A toy drone's camera tilts by hand from straight ahead to straight down, and this piece is the front half of its housing; 200,000 are needed yearly. The tilt axis is the datum, 21.5 mm above the floor. Fixed cheeks stand 9.4 mm to each side, bored 3.4 mm out to 12.6 mm, with a rubber ring of 3 mm bore and 1 mm cord at 11 mm. The camera module is 8.6 mm square and 5 mm deep, starts at the axis and has a 7 mm lens barrel ending 9.7 mm ahead. A rear half, 18 x 14 mm, meets this one in the upright plane through the axis. A fixed rib 6.3 mm ahead and 6.8 mm above the axis ends the tilt at level. The lens should survive being set down on a table.

Splitting the housing through its tilt axis lets each half carry half of the stub axles, so both halves leave simple moulds and no separate pin is needed. I mould it in ABS with 1.2 mm walls and 2° of draft.

The shell is 18 mm wide, which leaves 0.4 mm to each cheek, 14 mm high and 9 mm deep. The 3 mm half axles reach 12.6 mm from the middle, through the rubber rings that give the friction. The top wall meets the fixed rib and stops the camera level.

Two inner ribs, 8.7 mm apart, hold the 8.6 mm module square. The barrel passes a 7.1 mm hole inside a raised collar. The collar ends 10 mm ahead of the axis, 0.3 mm beyond the lens, so it touches a table first. Pointing down, it still clears the floor by 11.5 mm.

The model, in FreeCAD:

```python
"""Camera front."""

import math
import FreeCAD as App
import Part
from FreeCAD import Vector

CAMERA_W = 18
CAMERA_H = 14
CAMERA_DEPTH = (9, 6.5)
CAMERA_DRAFT = 2
CAMERA_WALL = 1.2
AXLE_D = 3
CHEEK_Y, CHEEK_T = 11, 3.2


def tan(degrees):
    return math.tan(math.radians(degrees))


def outline(oblong, z=0, inset=0):
    """A closed wire round an oblong (x0, x1, y0, y1, radius), moved inward by inset."""
    x0, x1, y0, y1, r = oblong
    x0, x1, y0, y1 = x0 + inset, x1 - inset, y0 + inset, y1 - inset
    if not r:
        return Part.makePolygon([Vector(x1, y0, z), Vector(x1, y1, z), Vector(x0, y1, z),
                                 Vector(x0, y0, z), Vector(x1, y0, z)])
    r -= inset
    bends = []
    for x, y, start in ((x1 - r, y0 + r, -90), (x1 - r, y1 - r, 0), (x0 + r, y1 - r, 90), (x0 + r, y0 + r, 180)):
        angles = [math.radians(start + turn) for turn in (0, 45, 90)]
        bends.append([Vector(x + r * math.cos(a), y + r * math.sin(a), z) for a in angles])
    edges = []
    for bend, following in zip(bends, bends[1:] + bends[:1]):
        edges.append(Part.Arc(*bend).toShape())
        edges.append(Part.LineSegment(bend[2], following[0]).toShape())
    return Part.Wire(edges)


def tapered(oblong, z0, z1, draft, inset=0):
    """A drafted extrusion that has its outline at z = 0 and narrows toward z1."""
    return Part.makeLoft([outline(oblong, z, inset + z * tan(draft)) for z in (z0, z1)], True, True)


def camera_skin(depth, inset=0):
    """Half a camera housing: the seam on z = 0, y along the axle."""
    return tapered((-CAMERA_H / 2, CAMERA_H / 2, -CAMERA_W / 2, CAMERA_W / 2, 3), -inset, depth - inset, CAMERA_DRAFT, inset)


def camera_half(depth):
    half = camera_skin(depth)
    half = half.makeFillet(1, [e for e in half.Edges if e.CenterOfMass.z > depth - 0.01])
    length = 2 * (CHEEK_Y + CHEEK_T / 2)
    axle = Part.makeCylinder(AXLE_D / 2, length, Vector(0, -length / 2, 0), Vector(0, 1, 0))
    upper = Part.makeBox(40, 40, 20, Vector(-20, -20, 0))
    half = half.fuse(axle.common(upper)).removeSplitter()
    return half.cut(camera_skin(depth, CAMERA_WALL))


depth = CAMERA_DEPTH[0]
front = camera_half(depth)
front = front.fuse(Part.makeCone(9.7 / 2, 9.7 / 2 - 1.5 * tan(10), 1.5, Vector(0, 0, depth - 0.5)))
front = front.cut(Part.makeCylinder(7.1 / 2, 3, Vector(0, 0, depth - 1.5)))
for side in (1, -1):                # ribs that hold the module square
    y0, y1 = sorted((side * 4.35, side * 5.55))
    front = front.fuse(tapered((-2.5, 2.5, y0, y1, 0), 0, depth - 0.5, -0.55))

result = front.removeSplitter()
Part.show(result)
```
